Two of these are screwed upright to the back of a TV and hung on a cross plate. The TV has M6 or M8 holes, 200 to 400 mm apart in height. From the cross plate's middle, its tracks lie 44.5 mm above and below, and 2.5 mm thick lips run from them to 53.5 mm; the plate's web is 15 mm behind the lips' front. The part must hook behind the upper lip, rest on the upper track and bear on the lower lip. Below that it holds a tapped steel bar, 20.6 x 10 x 6 mm, whose top is 72 mm under the middle; an M6 screw in it, 6.5 mm behind the lips' front, pushes up on the lower track with about 200 N. The load is 98 N, 25 mm in front of the TV's back. For indoor use, 200,000 are needed a year.

A channel of 1.5 mm mild steel gives a flat face for the TV and two flanges that can be notched as hooks, all in a progressive die. It is 24 mm wide, so the tapped bar fits between the flanges with 0.2 mm at each end for its welds.

The hook's slot is 3.5 mm wide for the 2.5 mm lip, with a slanted lead-in. Midway between the tracks the flanges keep their full 19.5 mm depth over a height of 44 mm. In the notches only 9 mm is left, with a section modulus of about 55 mm³ beside a hole. The weight gives at most 98 N × 42 mm = 4.1 N m there. The M6 screw pulls the bar down against the hook, about 14 mm behind the middle of this section, which adds 200 N × 14 mm = 2.8 N m. Together that is 6.9 N m, or 125 MPa, and the direct pull of 298 N on 43 mm² adds 7 MPa. Mild steel yields at 235 MPa, so the notches hold.

Fifteen 8.5 mm holes at a pitch of 14.6 mm fill the upper half, and four upright slots the lower half, so hole heights between the steps also fit. The 400 mm height runs from the top hole to the very end of the lowest slot, which sets the 420 mm length.

The model, in CadQuery:

```python
"""Rail.

z runs up from the rail's foot and y from the TV's back toward the wall.
The cross plate's middle is at z = 266 (RAIL_SEAT), the front of its lips at y = 9 (RAIL_SPINE).
"""

import cadquery as cq

SHEET = 2.5
THIN, THIN_R = 1.5, 1.5  # rails
PLATE_H = 107
TRACK_H = 89
RAIL_L, RAIL_W, RAIL_D, RAIL_SPINE, RAIL_TAPER = 420, 24, 19.5, 9, 53
VESA_HOLE, HOLE_COUNT, HOLE_PITCH, HOLE_TOP = 8.5, 15, 14.6, 409
VESA_SLOT_L, VESA_SLOT_COUNT, VESA_SLOT_PITCH, VESA_SLOT_Z = 37.5, 4, 45, 23.5
RAIL_SEAT, TONGUE_H, LOCK_Z = 266, 44, 194
HOOK_W, HOOK_LEAD = SHEET + 1, 2
VESA_HOLE_ZS = [HOLE_TOP - i * HOLE_PITCH for i in range(HOLE_COUNT)]
VESA_SLOT_ZS = [VESA_SLOT_Z + i * VESA_SLOT_PITCH for i in range(VESA_SLOT_COUNT)]


def outline(corners):
    """A polygon from (x, y) and rounded (x, y, radius) corners."""
    points = [c[:2] for c in corners]
    shape = cq.Sketch().polygon([*points, points[0]])
    for x, y, radius in (c for c in corners if len(c) == 3):
        shape = shape.reset().vertices(cq.selectors.NearestToPointSelector((x, y, 0))).fillet(radius)
    return shape.reset()


HOOK_Y, HOOK_Z, HOOK_TOP = RAIL_SPINE + HOOK_W, RAIL_SEAT + TRACK_H / 2, RAIL_SEAT + PLATE_H / 2 + 2
FLANGE = [(RAIL_SPINE, RAIL_L, 1.5), (RAIL_D, RAIL_L - RAIL_TAPER, 20), (RAIL_D, HOOK_Z, 1), (HOOK_Y + HOOK_LEAD, HOOK_Z, 1),
          (HOOK_Y, HOOK_Z + HOOK_LEAD, 1), (HOOK_Y, HOOK_TOP, 1.4), (RAIL_SPINE, HOOK_TOP, 1.4),
          *[(y, RAIL_SEAT + way * TONGUE_H / 2, 2) for y, way in ((RAIL_SPINE, 1), (RAIL_D, 1), (RAIL_D, -1), (RAIL_SPINE, -1))],
          (RAIL_SPINE, LOCK_Z, 2), (RAIL_D, LOCK_Z, 0.8), (RAIL_D, RAIL_TAPER, 20), (RAIL_SPINE, 0, 1.5)]

channel = (
    cq.Workplane("XY", origin=(0, THIN, 0))
    .box(RAIL_W - 2 * THIN, RAIL_D, RAIL_L, centered=(True, False, False))
    .edges("|Z and <Y")
    .fillet(THIN_R)
)
flanges = (
    cq.Workplane("YZ")
    .placeSketch(outline([(0, RAIL_L), *FLANGE, (0, 0)]))
    .extrude(RAIL_W, both=True)
)
holes = (
    cq.Workplane("XZ")
    .pushPoints([(0, z) for z in VESA_HOLE_ZS])
    .circle(VESA_HOLE / 2)
    .extrude(-THIN)
)
slots = (
    cq.Workplane("XZ")
    .pushPoints([(0, z) for z in VESA_SLOT_ZS])
    .slot2D(VESA_SLOT_L, VESA_HOLE, 90)
    .extrude(-THIN)
)

rail = (
    cq.Workplane("XY")
    .box(RAIL_W, RAIL_D, RAIL_L, centered=(True, False, False))
    .edges("|Z and <Y")
    .fillet(THIN_R + THIN)
    .cut(channel)
    .intersect(flanges)
    .cut(holes)
    .cut(slots)
)

result = rail
```
